This is the fixed housing of a surgical robot arm's first joint, which turns about a level axis; five are needed a year. All depths run back from the seam with the turning link, 66 mm across. A crossed roller bearing 30 x 55 x 10 sits at 3 to 13 mm, held by a 3 mm ring with twelve M2 screws on a 60 mm circle. A reducer ring, 60 mm across with six M3 screws on 54 mm, seats at 38.4 mm, and parts up to 44 mm across turn between the two. A 70 mm wide rear housing joins at 56 mm, where a motor mounts on two M3 standoffs 35.4 mm below the axis and 24 mm to each side; its belt runs at 54.75 mm. The rear housing is held by four M2.5 screws above, by two M3 screws 55 mm below the axis and 32.4 mm to each side, which go in from the front, and by two 3 mm dowels 20 mm below the axis and 31.3 mm to each side. The encoder's reader stands at 19 mm, on one M2 screw 26 mm from the axis, and an earth tag takes an M3 screw in the rear face. The plate underneath lies 60 mm below the axis, with M4 screws 45.5 mm back and 22 mm to each side, and 4 mm dowels in line with them, 13 mm to each side. The joint passes 25 N m of torque and 29 N m of tilt.

The two seats decide the accuracy, so I want both in one solid block: 6061-T6, milled and bored. The front is a 66 mm barrel, which leaves 5.5 mm of wall round the 55 mm bearing seat, enough for the M2 threads. From 35 mm back the section widens into a keel with a flat foot 70 mm wide. The 60 mm reducer seat lies in this part, with 3 mm of wall at its thinnest, on top.

A 48 mm bore joins the seats, and a side pocket under the reducer ring takes the encoder's reader. The belt's middle lies 1.25 mm inside the rear face, so a pocket 30 mm wide leads it down toward the motor.

At the foot, 25 N m over screws 44 mm apart is 570 N on one M4. The tilt pulls harder: the foot is only 21 mm long, with its screws 10.5 mm from either edge, so 29 N m puts another 1380 N on each if the rear housing gives no help. That makes 1950 N on one screw; an M4 of A2-70 tightened to 2 N m clamps with about 2500 N, so it holds. Two 4 mm dowel holes beside them fix the position. Four outside lugs take the rear housing's upper screws, so the bore stays free.

CAD program (FreeCAD, mm):

```python
"""Base head."""

import math
import FreeCAD as App
import Part
from FreeCAD import Vector

LEAD_IN = 0.3
PRESS = 0.02  # interference of pins and plugs
POCKET_R = 7  # corners of deep pockets
SEAM_DOWEL = (3, 10)
FOOT_DOWEL = (4, 12)
DOWEL_ROOM = 1  # in a blind hole, beyond the dowel's end
CLEAR = {2: 2.4, 2.5: 2.9, 3: 3.4, 4: 4.5, 5: 5.5, 6: 6.6, 8: 9}  # ISO 273 medium
COUNTERBORE = {2: 4.3, 2.5: 5.2, 3: 6.5, 4: 8, 5: 9.5, 6: 11}
COVER_SCREW = 2.5
LUG_R, LUG_BLEND, WEDGE_ANGLE = 3, 2.5, 30
LUG_PROUD = 2.4


class LARGE:
    ring_t, ring_pcd, ring_screws = 3, 60, 12
    bearing, bearing_z, shoulder_to, cup_room = (30, 55, 10), (3,), 19, 48
    spline_d, spline_w, spline_pcd, spline_screw, spline_z = 60, 6.5, 54, 3, 38.4
    cap_t = 2.5
    teeth = (40, 20)
    plate_screw, plate_span = 3, 48
    bearing_top = bearing_z[-1] + bearing[2]
    spline_top = spline_z + spline_w
    cap_top = spline_top + cap_t


READER_SLOT, READER_END, READER_SCREW_R, READER_ANGLE = 12, 29.5, 26, 120  # the reader's pocket, which the circular spline covers
BELT_PITCH = 2
BELT_TEETH = {"base roll": 66}
SPOT_D, SPOT_DEPTH, BOND_THREAD = {3: 6.5, 6: 13}, 0.2, 8  # the bonding points' spot faces, which are masked and stay bare
BARREL_R = 33
BASE_HALF, BASE_CREASE, BASE_FOOT = 35, -13, -60
BASE_FRONT = 35
BASE_SEAM = 56
BASE_LUG_Z = 2
BASE_LUG_ANGLE = 48
TUB_SCREW, TUB_SEAT = (32.4, -55), 46
FOOT_SCREWS = ((45.5, 22), (129, 31))
FOOT_DOWEL_Y, TUB_DOWEL = 13, (31.3, -20)
FRONT_HOLE_Z = -55

XY = App.Placement()
YZ = App.Placement(Vector(), App.Rotation(Vector(0, 1, 0), Vector(0, 0, 1), Vector(1, 0, 0), "ZXY"))


def polar(radius, angle, centre=(0, 0)):
    return centre[0] + radius * math.cos(math.radians(angle)), centre[1] + radius * math.sin(math.radians(angle))


def bolt_circle(diameter, count, start=0):
    return [polar(diameter / 2, start + 360 * k / count) for k in range(count)]


def mirrored_u(points):
    return [(side * u, v) for u, v in points for side in (1, -1)]


def mirrored_v(points):
    return [(u, side * v) for u, v in points for side in (1, -1)]


def upright(shape):
    """The straight edges along z of a prism."""
    return [e for e in shape.Edges if len(e.Vertexes) == 2 and e.BoundBox.ZLength > 1
            and math.dist(e.Vertexes[0].Point[:2], e.Vertexes[1].Point[:2]) < 1e-4]


def oblong(u0, u1, v0, v1, radius, start, end):
    """A block with rounded upright edges."""
    block = Part.makeBox(u1 - u0, v1 - v0, end - start, Vector(u0, v0, start))
    return block.makeFillet(radius, upright(block))


def prism(wire, start, end):
    return Part.Face(wire).translated(Vector(0, 0, start)).extrude(Vector(0, 0, end - start))


def lugged(wall, lugs, start, end):
    """A wall's prism with screw lugs blended into it; each lug has a centre and the outward angle of its neck."""
    necks = []
    for centre, angle in lugs:
        tip = Part.Arc(Vector(0, -LUG_R, 0), Vector(LUG_R, 0, 0), Vector(0, LUG_R, 0)).toShape()
        sides = Part.makePolygon([Vector(0, LUG_R, 0), Vector(-2 * LUG_R, LUG_R, 0), Vector(-2 * LUG_R, -LUG_R, 0), Vector(0, -LUG_R, 0)])
        neck = prism(Part.Wire([tip] + sides.Edges), start, end)
        place = App.Placement(Vector(centre[0], centre[1], 0), App.Rotation(Vector(0, 0, 1), angle))
        necks.append(neck.transformed(place.toMatrix()))
    body = prism(wall, start, end).fuse(necks).removeSplitter()
    roots = [e for e in upright(body)
             if LUG_R + 0.1 < min(math.dist(e.Vertexes[0].Point[:2], centre) for centre, _ in lugs) < 1.5 * LUG_R]
    return body.makeFillet(LUG_BLEND - 0.5, roots)


def holes(diameter, points, start, end, plane=XY):
    return [Part.makeCylinder(diameter / 2, abs(end - start), Vector(u, v, min(start, end))).transformed(plane.toMatrix())
            for u, v in points]


def turned(profile):
    """Revolves a list of (diameter, height) about z."""
    points = [Vector(d / 2, 0, z) for d, z in profile]
    return Part.Face(Part.makePolygon(points + points[:1])).revolve(Vector(), Vector(0, 0, 1), 360)


def screw_holes(size, points, face, seat, end, plane=XY):
    """Clearance holes from face to seat, and counterbores or scallops from there to end."""
    return holes(CLEAR[size], points, face, seat, plane) + holes(COUNTERBORE[size], points, seat, end, plane)


def dowel_holes(dowel, points, face, way, fit, plane=XY):
    """Blind reamed holes for one half of each dowel; fit is -PRESS where it sticks and PRESS where it slides."""
    return holes(dowel[0] + fit, points, face, face + way * (dowel[1] / 2 + DOWEL_ROOM), plane)


def wedge_lugs(wall, wide, lugs, face, length, height):
    """Lugs that stand full for length from face, then run out into the wall."""
    way, run = math.copysign(1, length), height / math.tan(math.radians(WEDGE_ANGLE))
    tip = face + length + way * run
    wedges = Part.makeLoft([wide.translated(Vector(0, 0, face + length)), wall.translated(Vector(0, 0, tip))], True, True)
    return [wedges.common(lugged(wall, lugs, tip, face)), lugged(wall, lugs, face + length, face)]


def keel(radius, half, crease, foot):
    """A barrel on top, slanting out to a crease and down to a flat foot."""
    u, v = polar(radius, keel_slant(radius, half, crease))
    barrel = Part.Arc(Vector(u, v, 0), Vector(0, radius, 0), Vector(-u, v, 0)).toShape()
    walls = Part.makePolygon([Vector(-u, v, 0), Vector(-half, crease, 0), Vector(-half, foot, 0),
                              Vector(half, foot, 0), Vector(half, crease, 0), Vector(u, v, 0)])
    return Part.Wire([barrel] + walls.Edges)


def keel_slant(radius, half, crease):
    return math.degrees(math.atan2(crease, half) + math.acos(radius / math.hypot(half, crease)))


def wall_lug(corner, angle, height):
    """Centres and outward angles of a pair of proud lugs on the flat walls that run through corner."""
    across = corner[0] - (height - corner[1]) * math.tan(math.radians(angle)) + LUG_PROUD / math.cos(math.radians(angle))
    return [((across, height), angle), ((-across, height), 180 - angle)]


def barrel_lug(radius, angle):
    return [(polar(radius + LUG_PROUD, a), a) for a in (angle, 180 - angle)]


def centres_of(lugs):
    return [centre for centre, _ in lugs]


def belt_centres(joint, teeth):
    """The distance between the pulleys at which a belt of so many teeth lies taut."""
    r1, r2 = (n * BELT_PITCH / (2 * math.pi) for n in joint.teeth)
    distance = teeth * BELT_PITCH / 3
    for _ in range(30):
        a = math.asin((r1 - r2) / distance)
        distance = (teeth * BELT_PITCH - r1 * (math.pi + 2 * a) - r2 * (math.pi - 2 * a)) / (2 * math.cos(a))
    return distance


BASE_JOINT = App.Placement(Vector(), App.Rotation(Vector(0, 0, -1), Vector(0, 1, 0), Vector(1, 0, 0), "ZXY"))
BASE_BOND = (-22, -47)  # the base's bonding point, on the seam

PLATE_SCREWS = mirrored_v([(belt_centres(LARGE, BELT_TEETH["base roll"]), LARGE.plate_span / 2)])
RING_SCREWS = bolt_circle(LARGE.ring_pcd, LARGE.ring_screws, 180 / LARGE.ring_screws)


def spline_screws(j):
    return bolt_circle(j.spline_pcd, 6, 30)


def spline_seat(j, top):
    return [(j.cup_room, j.spline_z), (j.spline_d, j.spline_z), (j.spline_d, top - LEAD_IN), (j.spline_d + 2 * LEAD_IN, top), (0, top)]


def large_seats(body, plane, top):
    """Cuts the bearing seat, the room for the cup, the circular spline's seat, the reader's pocket and their tapped holes."""
    j, seat = LARGE, LARGE.bearing[1]
    room = turned([(0, j.ring_t), (seat + 2 * LEAD_IN, j.ring_t), (seat, j.ring_t + LEAD_IN), (seat, j.bearing_top),
                   (j.cup_room, j.bearing_top), *spline_seat(j, top)])
    body = body.cut(room.transformed(plane.toMatrix()))
    body = body.cut(holes(2, RING_SCREWS, j.ring_t, j.ring_t + 7, plane))
    body = body.cut(holes(j.spline_screw, spline_screws(j), j.spline_z - 9, j.spline_z, plane))
    reader = oblong(15, READER_END, -READER_SLOT / 2, READER_SLOT / 2, 4, j.shoulder_to, j.spline_z)
    reader = reader.rotated(Vector(), Vector(0, 0, 1), READER_ANGLE)
    body = body.cut(reader.transformed(plane.toMatrix()))
    return body.cut(holes(2, [polar(READER_SCREW_R, READER_ANGLE)], j.bearing_top, j.shoulder_to, plane))  # right through, deburred, and closed by the bearing's outer race


BASE_SLANT = keel_slant(BARREL_R, BASE_HALF, BASE_CREASE)
BASE_SECTION = keel(BARREL_R, BASE_HALF, BASE_CREASE, BASE_FOOT)
BASE_LUGS = wall_lug((BASE_HALF, BASE_CREASE), BASE_SLANT, BASE_LUG_Z) + barrel_lug(BARREL_R, BASE_LUG_ANGLE)
FOOT_DOWELS = mirrored_v([(FOOT_SCREWS[0][0], FOOT_DOWEL_Y)])

# barrel, keel and lugs
lug_height = LUG_PROUD + LUG_R + 0.2
wide_section = keel(BARREL_R + lug_height, BASE_HALF + lug_height,
                    BASE_CREASE + lug_height * math.tan(math.radians(BASE_SLANT / 2)), BASE_FOOT - lug_height)
barrel = Part.makeCylinder(BARREL_R, BASE_FRONT - LARGE.ring_t, Vector(0, 0, LARGE.ring_t))
head = barrel.fuse([prism(BASE_SECTION, BASE_FRONT, BASE_SEAM),
                    *wedge_lugs(BASE_SECTION, wide_section, BASE_LUGS, BASE_SEAM, -8.5, lug_height)])
head = head.removeSplitter().transformed(YZ.toMatrix())

head = large_seats(head, BASE_JOINT, BASE_SEAM)
head = head.cut(oblong(15, 48, -15, 15, POCKET_R, LARGE.cap_top, BASE_SEAM).transformed(BASE_JOINT.toMatrix()))  # belt
head = head.cut(holes(LARGE.plate_screw, PLATE_SCREWS, BASE_SEAM - 8, BASE_SEAM, BASE_JOINT))
head = head.cut(holes(COVER_SCREW, centres_of(BASE_LUGS), BASE_SEAM - 8, BASE_SEAM, YZ))
head = head.cut(screw_holes(3, mirrored_u([TUB_SCREW]), BASE_SEAM, TUB_SEAT, BASE_FRONT, YZ))
head = head.cut(holes(4, mirrored_v(FOOT_SCREWS[:1]), BASE_FOOT, BASE_FOOT + 10))
head = head.cut(holes(4, [(0, FRONT_HOLE_Z)], BASE_FRONT, BASE_FRONT + 7, YZ))
head = head.cut(dowel_holes(FOOT_DOWEL, FOOT_DOWELS, BASE_FOOT, 1, PRESS))
head = head.cut(dowel_holes(SEAM_DOWEL, mirrored_u([TUB_DOWEL]), BASE_SEAM, -1, -PRESS, YZ))
head = head.cut(holes(SPOT_D[3], [BASE_BOND], BASE_SEAM - SPOT_DEPTH, BASE_SEAM, YZ))
head = head.cut(holes(3, [BASE_BOND], BASE_SEAM - BOND_THREAD, BASE_SEAM, YZ))

result = head
Part.show(result)
```
